The plastic skins of a drone's port wing are only 1.08 mm thick and would buckle between the webs. Support them over the inner bay against about 1 kPa of suction, and in the sun.

x is measured from the aircraft's centre line, y aft from the straight leading edge.

- **Section:** 13.5% thick, NACA four-digit thickness, 70% of it above the chord plane. Chord 243 mm at x 470 and 185 mm at x 990. Allow 0.19 mm for glue under each skin.
- **Bay:** root rib at x 460, servo frame from x 997. Main web's rear face at y 64. Rear web's front face at y 169.6 at x 470, and 126.7 at x 990.
- **Joiner:** a 20 mm square tube, y 64 to 84, ends at x 602.
- **Aileron lead:** 3 mm, with a plug 8 mm wide, from y 97 at x 452 to y 91 at x 1,013.

25 a year.

Rigid foam supports the skins everywhere for very little weight, and a router cuts it without tooling. To need only one set-up, I make the underside flat and cut everything else from above.

The lower skin is slightly hollow seen from inside, so up to about 1.5 mm stays open under the flat face, most at the inner end. Foaming glue fills it. The top follows the upper skin's inside.

The core runs from x 470 to 990. In plan it tapers from about 104 to 61 mm, with 1.5 mm left at the main web and 0.5 mm at the rear one for the same glue. That is at the underside: it slopes by 2° and the sides stand square to it, so at the top about 0.6 and 1 mm are left. At its thickest it is about 30 mm.

The inner front corner is cut away for the joiner, 134 × 21 mm, with a 4.5 mm inside radius for the cutter. The lead lies in a groove 9 mm wide, so its plug can pass. The groove is open at the top, and 3 mm of foam stays under it.

The model, in CadQuery:

```python
"""Port inner core.

The origin is the underside's inner front corner, before the joiner's cut: x 470, y 65.5 in the wing. x runs outboard, y aft, z up and square to the underside.
"""

import math
import cadquery as cq

ROOT_CHORD, TIP_CHORD, JOINT_X, TIP_X = 245, 115, 452, 1620
THICKNESS, UPPER_SHARE, TRAILING_EDGE = 0.135, 0.7, 1.2  # of the chord; of the thickness; mm
SKIN = 1.08
SKIN_BOND = 0.19
STATIONS = (0, 0.02, 0.05, 0.1, 0.17, 0.25, 0.35, 0.5, 0.65, 0.8, 0.9)
SPAR_Y = 74
JOINER = 20
JOINER_IN = 150
AILERON_PLUG_AT = (97, 6)
MAIN_WEB_T = 4
WEB_T = 3
INNER_CORE = (470, 990)
CORE_GAP, CORE_R, CORE_FLOOR = 1, 4.5, 3  # for foaming glue at the webs; inside corners; under the lead's groove
HINGE_SHARE = 0.74
AILERON_X = 900
COVE = 7.2
AILERON_HORN, AILERON_LINK_TILT = 150, 4  # along the hinge from the aileron's inner end; degrees
LINK_L = 44
SERVO = (30, 30, 10)
SERVO_GAP = 3
LEAD_WAY = (9, 4.5)


def swell(s):
    """Half thickness of a NACA four-digit section of thickness 1, at the share s of its chord."""
    return 5 * (0.2969 * math.sqrt(s) - 0.126 * s - 0.3516 * s ** 2 + 0.2843 * s ** 3 - 0.1036 * s ** 4)


def foil_height(thickness, s):
    return thickness * swell(s) + TRAILING_EDGE / 2 * s


def foil_curve(chord, thickness, side, inset):
    """The upper (side 1) or lower side of a section, in the y-z plane."""
    points = [cq.Vector(0, 1.15 * inset, 0)]
    for s in STATIONS[1:]:
        slope = (foil_height(thickness, s) - foil_height(thickness, s - 1e-4)) / (1e-4 * chord)
        step = inset / math.hypot(1, slope)
        points.append(cq.Vector(0, s * chord + step * slope, side * (foil_height(thickness, s) - step)))
    return cq.Edge.makeSpline(points, parameters=[math.sqrt(s) for s in STATIONS])


def wing_chord(x):
    return ROOT_CHORD + (TIP_CHORD - ROOT_CHORD) * (x - JOINT_X) / (TIP_X - JOINT_X)


def wing_depth(chord, side):
    return 2 * THICKNESS * chord * (UPPER_SHARE if side > 0 else 1 - UPPER_SHARE)


def wing_z(chord, y, side, inset=0.0):
    """Height of the wing's upper or lower side at y behind the leading edge."""
    height = lambda v: foil_height(wing_depth(chord, side), v / chord)
    return side * (height(y) - inset * math.hypot(1, (height(y) - height(y - 0.01)) / 0.01))


def wing_foil(chord, inset):
    a, b = [foil_curve(chord, wing_depth(chord, side), side, inset) for side in (1, -1)]
    return cq.Wire.assembleEdges([a, cq.Edge.makeLine(a.endPoint(), b.endPoint()), b])


def wing_core(x0, x1):
    """The room inside an outer panel's skins, less the glue line."""
    sections = [wing_foil(wing_chord(x), SKIN + SKIN_BOND).moved(cq.Location((x, 0, 0))) for x in (x0, x1)]
    return cq.Solid.makeLoft(sections, True)


def hinge_point(x):
    chord = wing_chord(x)
    y = HINGE_SHARE * chord
    return cq.Vector(x, y, (wing_z(chord, y, 1) + wing_z(chord, y, -1)) / 2)


HINGE_WAY = (hinge_point(TIP_X) - hinge_point(AILERON_X)).normalized()
AILERON_AXES = cq.Location(cq.Plane(hinge_point(AILERON_X), HINGE_WAY, HINGE_WAY.cross(cq.Vector(0, 1, 0))))
AILERON_LINK = AILERON_AXES * cq.Location((AILERON_HORN, 0, 0), (1, 0, 0), AILERON_LINK_TILT)


def rear_web_y(x, behind):
    """Where a line that runs so far behind the aileron's hinge crosses the rib at x."""
    return hinge_point(x).y + behind / HINGE_WAY.x


MAIN_WEB_Y = SPAR_Y - JOINER / 2 - MAIN_WEB_T


def core_corners():
    """The corners of the core on the lower skin, from the inner front one round by the outer end."""
    x0, x1 = INNER_CORE
    front = MAIN_WEB_Y + MAIN_WEB_T + 1.5 * CORE_GAP
    back = -COVE - WEB_T - CORE_GAP / 2
    places = [(x0, front), (x1, front), (x1, rear_web_y(x1, back)), (x0, rear_web_y(x0, back))]
    return [cq.Vector(x, y, wing_z(wing_chord(x), y, -1, SKIN + SKIN_BOND)) for x, y in places]


def core_plane():
    """The core's place in the port wing: its flat underside, which is bedded in foaming glue, is its z = 0."""
    a, b, c, d = core_corners()
    plane = cq.Plane(a, b - a, (b - a).cross(d - a))
    rise = max(plane.toLocalCoords(c).z, 0)
    return cq.Plane(a + plane.zDir * rise, plane.xDir, plane.zDir)


CORE_PLANE = core_plane()


def core_point(at):
    at = CORE_PLANE.toLocalCoords(at)
    return at.x, at.y


def core_groove():
    """The aileron lead's groove in the inner core."""
    plug = cq.Vector(JOINT_X, *AILERON_PLUG_AT)
    servo = cq.Vector((AILERON_LINK * cq.Location((-SERVO_GAP - SERVO[0], -LINK_L, 0))).toTuple()[0])
    (ax, ay), (bx, by) = core_point(plug), core_point(servo)
    return (
        cq.Workplane("XY", origin=(0, 0, CORE_FLOOR))
        .center((ax + bx) / 2, (ay + by) / 2)
        .slot2D(math.hypot(bx - ax, by - ay) + LEAD_WAY[0], LEAD_WAY[0], math.degrees(math.atan2(by - ay, bx - ax)))
        .extrude(40)
    )


# round the joiner
joiner_room = (
    cq.Workplane("XY")
    .rect(2 * (JOINT_X + JOINER_IN + 2 - INNER_CORE[0]), 2 * (JOINER + CORE_GAP))
    .extrude(40)
    .edges("|Z")
    .fillet(CORE_R)
)

result = (
    cq.Workplane("XY")
    .polyline([core_point(corner) for corner in core_corners()])
    .close()
    .extrude(40)
    .cut(joiner_room)
    .intersect(cq.Workplane(obj=wing_core(INNER_CORE[0] - 5, INNER_CORE[1] + 5).moved(cq.Location(CORE_PLANE).inverse)))
    .cut(core_groove())
)
```
